A gearbox in a window cleaning robot needs its upper half. Take the output axis at the glass as origin; the joint lies at z = 36.2, and circuit boards start at z = 57.

A 16 x 5 bearing stands on the output axis from z = 36.2. It pushes up with 37 N, and in a stall the gears push it sideways with 60 N. The output gear ends at z = 36. A 4 mm pin at (23.7, 16.4) ends at z = 47.2; its worm wheel, 31.8 mm across, ends at z = 43.5.

The worm lies along y at x = 42, z = 40, with a 7 x 3 bearing from y = 26.2, half held by a block below. The lower half has a motor wall up to z = 46.3 (x = 28.5 to 55.5, y = -2 to 0), slotted open over the motor's 10 mm boss. Four ears with 5 mm spigots, 1 mm high, lie at (-22.4, 22.4), (-28.7, -13.3), (14, 36.6) and (53, 12.5). A 2.9 mm screw goes down through each. Grease must stay in; 100,000 a year.

Suction lifts the output shaft, and this piece stops it: 37 N goes into the bearing boss and out through the screws in four ears. These lie unevenly round the output axis, so the ear at (-28.7, -13.3) takes about 20 N and the one at (14, 36.6) hardly any; that is still little for a 2.9 mm screw. Glass-filled nylon holds the bearing in line and stands up to grease.

The roof follows what lies beneath. It is at z = 39 over the flat output gear and at 48.1 over worm and worm wheel, with 1.8 mm walls. Moulded from two plates, it needs no slide.

The bearing seat is bored after moulding to 15.98 mm, a light press, and is 5.2 mm deep. The spare 0.2 mm lets the shaft stack close without being squeezed. The boss is shut on top, as is the pin's 4.05 mm seat, so no grease gets out there.

Notches clear the lower half's upright walls by at least 0.2 mm, at their sides and over their tops. The motor wall ends at z = 46.3, level with the roof's underside; with no gap there, a wall moulded slightly high would hold the joint open and let grease out. So its notch goes up to z = 46.5, which leaves 1.6 mm of roof. A tongue fills the slot over the motor's boss, and a half block closes the worm's bearing pocket. The 3 mm ears have 5.2 mm recesses that drop over the spigots.

CAD program (CadQuery, mm):

```python
"""Gear lid."""

import math
import cadquery as cq

DRAFT = 0.7  # degrees, on bosses, ribs and cases
LEAN = math.tan(math.radians(DRAFT))
CLEAR_D = 3.2
LEAD_IN = 0.3
SPUR_MODULE = 0.96
PINION_TEETH = 10
GEAR_TEETH = 50
WORM_MODULE, WORM_STARTS, WORM_TEETH, WORM_PITCH_D = 0.6, 2, 50, 6
WORM_ANGLE = math.degrees(math.asin(WORM_STARTS * WORM_MODULE / WORM_PITCH_D))
WORM_WHEEL_D = WORM_TEETH * WORM_MODULE / math.cos(math.radians(WORM_ANGLE))
MOTOR_X, MOTOR_Z, MOTOR_FACE_Y = 42, 40, -2
SPUR_DISTANCE = SPUR_MODULE * (PINION_TEETH + GEAR_TEETH) / 2
COUNTER_X = MOTOR_X - (WORM_PITCH_D + WORM_WHEEL_D) / 2
COUNTER_Y = math.sqrt(SPUR_DISTANCE**2 - COUNTER_X**2)
COUNTER = (COUNTER_X, COUNTER_Y)
GEAR_Z = 28.5
PINION_W = 8
WORM_WHEEL_W = 7
WORM_Y = 1
WORM_HUB_L = 9
WORM_THREAD_L = 12
WORM_NECK_L = 4.2
JOURNAL_L = 3
WORM_L = WORM_HUB_L + WORM_THREAD_L + WORM_NECK_L + JOURNAL_L
WORM_BEARING, WORM_BEARING_Y = (3, 4.3, 7, JOURNAL_L), WORM_Y + WORM_L - JOURNAL_L  # size 683: bore, inner ring, outside, width
PILLOW, PILLOW_H = (MOTOR_X - 4.9, MOTOR_X + 4.9, WORM_BEARING_Y - 1.4, WORM_BEARING_Y + JOURNAL_L + 1.8), 5.2  # shuts that bearing in; its height each side of the axis
MOTOR_BOSS_D = 10
CASE_WALL, CASE_Z, SPLIT_Z, LID_ROOM_Z = 1.8, 25.2, 36.2, 46.3
GEAR_ROOM_D, WORM_WHEEL_ROOM_D = 51.2, 33.2
WORM_ROOM, SCREW_ROOM = (MOTOR_X - 10, MOTOR_X + 5, 0, PILLOW[2]), (MOTOR_X - 14, MOTOR_X + 11.7, 0, 5)
EARS = [((-22.4, 22.4), (0, 0)), ((-28.7, -13.3), (0, 0)), ((14, 36.6), COUNTER), ((53, 12.5), (MOTOR_X, 12.5))]  # each screw, and where its ear points
EAR_W = 8
LUG_T = 3
EAR_SPIGOT_D = 5
BEARING_D = 16
BEARING_W = 5
LID_SEAT_D = 15.98
END_FLOAT = 0.2
SHAFT_TOP_Z = SPLIT_Z + BEARING_W
PIN_D, PIN_L, PIN_SEAT_D = 4, 22, 4.05  # captive between two blind seats


def post(at, d, z0, z1):
    """A round boss or core: d across at z0, drafted toward z1."""
    high = abs(z1 - z0)
    return cq.Workplane(obj=cq.Solid.makeCone(d / 2, d / 2 - high * LEAN, high, cq.Vector(*at, z0), cq.Vector(0, 0, z1 - z0)))


def rod(at, d, z0, z1):
    """A plain cylinder from z0 to z1."""
    return cq.Workplane(origin=(*at, z0)).circle(d / 2).extrude(z1 - z0)


def block(x0, x1, y0, y1, z0, z1):
    """A rib or pocket: x0 to x1 and y0 to y1 at z0, drafted toward z1."""
    base = cq.Plane(origin=((x0 + x1) / 2, (y0 + y1) / 2, z0), xDir=(1, 0, 0), normal=(0, 0, z1 - z0))
    return cq.Workplane(base).rect(x1 - x0, y1 - y0).extrude(abs(z1 - z0), taper=DRAFT)


def lead_in(at, d, z0):
    return cq.Workplane(obj=cq.Solid.makeCone(d / 2 + LEAD_IN, d / 2 - LEAD_IN, 2 * LEAD_IN, cq.Vector(*at, z0), cq.Vector(0, 0, 1)))


def bore(at, d, z0, z1):
    """A seat without draft, from its mouth at z0 to z1."""
    return rod(at, d, z0, z1).union(lead_in(at, d, z0))


def grown(box, by):
    return (box[0] - by, box[1] + by, box[2] - by, box[3] + by)


def worm_side(grow, z0, z1):
    """The rooms of worm wheel, worm and motor screws, or the case round them."""
    return (
        post(COUNTER, WORM_WHEEL_ROOM_D + 2 * grow, z0, z1)
        .union(block(*grown(WORM_ROOM, grow), z0, z1))
        .union(block(*grown(SCREW_ROOM, grow), z0, z1))
    )


def ear(at, toward, z0, thick):
    angle = math.degrees(math.atan2(toward[1] - at[1], toward[0] - at[0]))
    return (
        cq.Workplane(origin=(*at, z0))
        .transformed(rotate=(0, 0, angle))
        .center(3, 0)
        .slot2D(6 + EAR_W, EAR_W)
        .extrude(thick)
    )


def along_motor(x, d, y0, y1):
    return cq.Workplane("XZ", origin=(x, y0, MOTOR_Z)).circle(d / 2).extrude(y0 - y1)


MOTOR_WALL = (SCREW_ROOM[0] + 0.5, SCREW_ROOM[1] + CASE_WALL, MOTOR_FACE_Y, 0)


def pillow_room():
    """The worm bearing's pocket, whose lips take the thrust both ways, and the room that its inner ring turns in."""
    _, inner_d, d, width = WORM_BEARING
    y0, y1 = WORM_BEARING_Y - 0.1, WORM_BEARING_Y + width + 0.1
    return along_motor(MOTOR_X, d + 0.05, y0, y1).union(along_motor(MOTOR_X, inner_d + 1.3, PILLOW[2] - 1, y1 + 0.5))


def wall_notches():
    """Room in the lid for the case's two upright walls, at their sides and over their tops."""
    x0, x1, y0, y1 = grown(MOTOR_WALL, 0.2)
    return block(x0, x1 + 1, y0, y1 + 0.2, SPLIT_Z, LID_ROOM_Z + 0.2).union(block(*grown(PILLOW, 0.2), SPLIT_Z, MOTOR_Z + 0.1))


top, low_room = LID_ROOM_Z + CASE_WALL, SPLIT_Z + 1
pin_mouth_z = GEAR_Z + PINION_W + WORM_WHEEL_W + 0.2
screws = [at for at, _ in EARS]

lid = post((0, 0), GEAR_ROOM_D + 2 * CASE_WALL, SPLIT_Z, low_room + CASE_WALL).union(worm_side(CASE_WALL, SPLIT_Z, top))
for at, toward in EARS:
    lid = lid.union(ear(at, toward, SPLIT_Z, LUG_T))

lid = (
    lid.union(block(*PILLOW, MOTOR_Z, MOTOR_Z + PILLOW_H))
    .cut(post((0, 0), GEAR_ROOM_D, SPLIT_Z, low_room))
    .cut(worm_side(0, SPLIT_Z, LID_ROOM_Z))
    .cut(wall_notches())
    .union(block(MOTOR_X - 4.9, MOTOR_X + 4.9, MOTOR_FACE_Y + 0.4, -0.1, LID_ROOM_Z + 1, MOTOR_Z + 3))  # tongue over the motor's boss
    .cut(along_motor(MOTOR_X, MOTOR_BOSS_D + 0.1, MOTOR_FACE_Y - 1, 1))
    .cut(pillow_room())
    .union(post((0, 0), BEARING_D + 3.4, SPLIT_Z, SHAFT_TOP_Z + 2.2))
    .union(post(COUNTER, PIN_D + 3.6, top + 0.7, pin_mouth_z))
    .cut(bore((0, 0), LID_SEAT_D, SPLIT_Z, SHAFT_TOP_Z + END_FLOAT))
    .cut(rod((0, 0), BEARING_D - 2.4, SPLIT_Z, SHAFT_TOP_Z + END_FLOAT + 0.5))
    .cut(bore(COUNTER, PIN_SEAT_D, pin_mouth_z, CASE_Z + PIN_L + 0.2))
    .cut(cq.Workplane(origin=(0, 0, SPLIT_Z)).pushPoints(screws).circle((EAR_SPIGOT_D + 0.2) / 2).extrude(1.2))
    .cut(cq.Workplane(origin=(0, 0, SPLIT_Z)).pushPoints(screws).circle(CLEAR_D / 2).extrude(top - SPLIT_Z))
)

result = lid
```
